Please design the piston for a 10 mm air cylinder in a gripper. Air at up to 8 bar pushes it down; a spring returns it.

Datum: the lower face of a 9 mm washer, z negative downward. The rod's M2.5 thread projects 4.5 mm below that face and clamps the washer against this part. The part carries a brittle ring magnet, 9 x 5 x 2.5 mm, next to the washer but never loaded by it, and a lip seal 7 x 10 x 2.1 mm.

The spring is 8.5 mm outside and 7.3 inside; it bears at z=-7.35 with up to 7.5 N and must stay centred. A fixed post comes as near as z=-10.1 at full stroke.

The rod's guide lets the part stray 0.12 mm sideways, and only the seal may touch the bore. It has to be screwed on from below, down the bore. 3,000 a year.

Everything here but the driver's slot is round and coaxial, so it is turned from 6061 bar in two chuckings, with the slot milled by a driven tool in one of them, and anodised; the light alloy keeps the moving mass down.

From the top: a 4.85 mm spigot carries the magnet. It stands 2.65 mm high for the 2.5 mm magnet, so the washer clamps on metal and clears the magnet by 0.15 mm. Then come two lands of 9.5 mm with the seal groove between them, 7 mm at its floor and 2.5 mm wide. The lands leave 0.25 mm all round, twice what the guide lets the part stray.

The lower land is the spring's seat. A 6.9 mm nose, 2 mm long, centres the spring and ends at z=-9.35, which leaves 0.75 mm to the post.

Only the nose can be reached from below, so it has a slot 1 mm wide and 1 mm deep for a driver. The thread is 5.3 mm deep, more than the rod's 4.5 mm, so the rod never bottoms.

The part in FreeCAD (millimetres):

```python
"""Piston: origin at the spring's seat, 7.35 mm below the washer's lower face, z upward."""

from math import radians, tan

import FreeCAD as App
import Part
from FreeCAD import Vector

M3 = 3
M3_CORE = 2.5
ROD_THREAD = 2.5
ROD_CORE = 2.05
ROD_MOUTH = 2.8
DRILL_POINT = 140
EDGE = 0.2  # broken edges
LEAD_IN = 0.3  # where pieces enter one another
THREAD_MOUTH = 3.3
MAGNET_BORE = 5
MAGNET_T = 2.5
MAGNET_PLAY = 0.15
PISTON_D, PISTON_SKIRT, PISTON_CROWN = 9.5, 1.2, 1  # only its seal touches the bore
PISTON_GROOVE_D, PISTON_GROOVE_W = 7, 2.5  # for a 7 x 10 x 2.1 lip seal
NOSE_D, NOSE_L, DRIVER_SLOT = 6.9, 2, 1  # pilot of the spring
PISTON_THREAD_DEPTH, PISTON_DRILL_DEPTH = 5.3, 6.2
CROWN_TOP = PISTON_SKIRT + PISTON_GROOVE_W + PISTON_CROWN
PISTON_H = CROWN_TOP + MAGNET_T + MAGNET_PLAY


def point_length(d):
    return d / 2 / tan(radians(DRILL_POINT / 2))


def drilled(d, depth):
    """A blind hole with the drill's point, down from the origin."""
    point = point_length(d)
    hole = Part.makeCylinder(d / 2, depth, Vector(0, 0, -depth))
    return hole.fuse(Part.makeCone(0, d / 2, point, Vector(0, 0, -depth - point)))


def countersunk(d):
    """A 90 degree mouth, down from the origin."""
    return Part.makeCone(0, d / 2, d / 2, Vector(0, 0, -d / 2))


def tapped(depth, drill_depth, d=M3, core=M3_CORE, mouth=THREAD_MOUTH):
    """A blind thread, down from the origin."""
    thread = Part.makeCylinder(d / 2, depth, Vector(0, 0, -depth))
    return drilled(core, drill_depth).multiFuse([thread, countersunk(mouth)])


def half_section(*corners):
    """The half section of a round piece, from (diameter, z) corners."""
    points = [Vector(d / 2, 0, z) for d, z in corners]
    return Part.Face(Part.makePolygon(points + points[:1]))


spigot_d, groove_top = MAGNET_BORE - MAGNET_PLAY, PISTON_SKIRT + PISTON_GROOVE_W
piston = half_section(
    (0, -NOSE_L), (NOSE_D - 2 * LEAD_IN, -NOSE_L), (NOSE_D, LEAD_IN - NOSE_L), (NOSE_D, 0),
    (PISTON_D - 2 * EDGE, 0), (PISTON_D, EDGE), (PISTON_D, PISTON_SKIRT), (PISTON_GROOVE_D, PISTON_SKIRT),
    (PISTON_GROOVE_D, groove_top), (PISTON_D, groove_top), (PISTON_D, CROWN_TOP - LEAD_IN), (PISTON_D - 2 * LEAD_IN, CROWN_TOP),
    (spigot_d, CROWN_TOP), (spigot_d, PISTON_H - EDGE), (spigot_d - 2 * EDGE, PISTON_H), (0, PISTON_H),
).revolve(Vector(0, 0, 0), Vector(0, 0, 1), 360)

thread = tapped(PISTON_THREAD_DEPTH, PISTON_DRILL_DEPTH, ROD_THREAD, ROD_CORE, ROD_MOUTH)
piston = piston.cut(thread.translated(Vector(0, 0, PISTON_H)))

slot = Part.makeBox(2 * NOSE_D, DRIVER_SLOT, DRIVER_SLOT, Vector(-NOSE_D, -DRIVER_SLOT / 2, -NOSE_L))
piston = piston.cut(slot)

result = piston.removeSplitter()
Part.show(result)
```
